- Warm floor of a plate reader's dark chamber, and base for its drawer drive. The plate above stays at 37 °C, even to 1.5 °C, in rooms from 15 °C.
- Datum (mm): x from the chamber's closed end, y from its middle line, z 0 on top.
- Walls stand at x 0–10 and 336–346; M4 threads at x 5/341, y ±74. The roof's sides stand 184 apart.
- M4 standoffs below: x 67/300, y ±82.
- The drawer passes at z 1.
- Flush silica window, 74 x 8 x 4, across x 222, resting on a lens bar below; its M3 screws come up at y ±42.
- Belt motor below, NEMA 17, at (32, 71.7), adjustable by 2 each way along x; idler post, M4, at (327, 71.7). Pull: 41 N.
- Light barriers on top at x 49/309, y −65.5: 7 mm noses point down, M3 screws 9 either side.
- Below: foil heater 272 x 116; cut-out, M3 at x 238/262, y 74.
- 800 yearly.

The floor spreads a foil heater's warmth under the plate and keeps the drive in line. Aluminium 5052 conducts heat more than twice as well as mild steel, which helps the 1.5 °C target. A flat plate with many openings suits laser cutting; the threads are then drilled and tapped. Black anodising cuts stray reflections.

The plate is 4 mm thick, like the silica window, so the window can rest on the lens bar and still lie flush under the drawer. The same thickness gives the M3 holes eight turns of thread, so they need no nuts.

The window's opening is 75 x 9 mm, which leaves a 0.5 mm seam for soft silicone. Warming from 15 to 37 °C, the floor grows 74 x 0.000024 x 22 = 0.04 mm along the window while silica hardly grows; the seam takes that up.

The motor's pilot and screw holes are slots with 4 mm of travel, to tighten the belt. Holes of 8 mm clear the sensor noses. At 183.6 mm wide, the floor has 0.2 mm of play each side inside the roof.

The model, in build123d:

```python
"""Chamber floor. Its closed end lies at x = 75 here: take 75 off each x for the brief's datum; y and z are the same."""

from math import pi
from build123d import *

CUT = Mode.SUBTRACT
CLEAR = {3: 3.4, 4: 4.5}


def grid(xs, ys):
    return [(x, y) for x in xs for y in ys]


FLOOR_T = 4
HALF = 92
END_X, DOOR_X, END_T, WALL_SCREW_Y = 75, 411, 10, 74
WALL_SCREWS = grid((END_X + END_T / 2, DOOR_X + END_T / 2), (-WALL_SCREW_Y, WALL_SCREW_Y))
LEGS = grid((142, 375), (-82, 82))
READ_X = 297
BAR_SCREWS = (-42, 42)
FLOOR_WINDOW, WINDOW_SEAM = (READ_X - 4, READ_X + 4, -37, 37), 0.5  # a seam of neutral-cure silicone lets the warm floor grow round the silica
CUTOUTS = [(200, 74), (325, 74)]  # on the roof, under the floor
CUTOUT_HOLES = [grid((x - 12, x + 12), (y,)) for x, y in CUTOUTS]
HOME_X = 245
STROKE = 260
PAD_Y = 65
CLAMP_X = -121
FLAG_T = 1
BELT_OUT = 0.38
PINION = 20
BELT_Y = PAD_Y + PINION / pi + BELT_OUT
MOTOR_X = 107
IDLER_X = 402
MOTOR_PITCH = 31
MOTOR_SLIDE = 4
SENSORS = [(HOME_X + CLAMP_X + s, -PAD_Y - FLAG_T / 2) for s in (0, STROKE)]
SENSOR_HOLES = [(x + s, y) for x, y in SENSORS for s in (-9, 9)]
FLOOR_TAPS = {3: SENSOR_HOLES + CUTOUT_HOLES[1] + grid((READ_X,), BAR_SCREWS), 4: [(IDLER_X, BELT_Y)]}


def outline(x0, x1, y0, y1, r=0, plane=Plane.XY):
    with BuildSketch(plane) as sketch:
        with Locations(((x0 + x1) / 2, (y0 + y1) / 2)):
            RectangleRounded(x1 - x0, y1 - y0, r) if r else Rectangle(x1 - x0, y1 - y0)
    return sketch.sketch


def grown(box, by):
    return box[0] - by, box[1] + by, box[2] - by, box[3] + by


def holes(*groups):
    with BuildSketch() as sketch:
        for d, points in groups:
            with Locations(*[p[:2] for p in points]):
                Circle(d / 2)
    return sketch.sketch


def motor_slots(x, y):
    """NEMA 17 seat, slotted to tighten the belt."""
    with BuildSketch() as sketch:
        with Locations((x, y)):
            SlotCenterToCenter(MOTOR_SLIDE, 23)
            with GridLocations(MOTOR_PITCH, MOTOR_PITCH, 2, 2):
                SlotCenterToCenter(MOTOR_SLIDE, CLEAR[3])
    return sketch.sketch


with BuildPart() as floor:
    with BuildSketch():
        add(outline(END_X, DOOR_X + END_T, -HALF + 0.2, HALF - 0.2, 1))
        add([motor_slots(MOTOR_X, BELT_Y), outline(*grown(FLOOR_WINDOW, WINDOW_SEAM)), holes((CLEAR[4], WALL_SCREWS + LEGS), (8, SENSORS), *FLOOR_TAPS.items())], mode=CUT)
    extrude(amount=-FLOOR_T)

result = floor.part
```
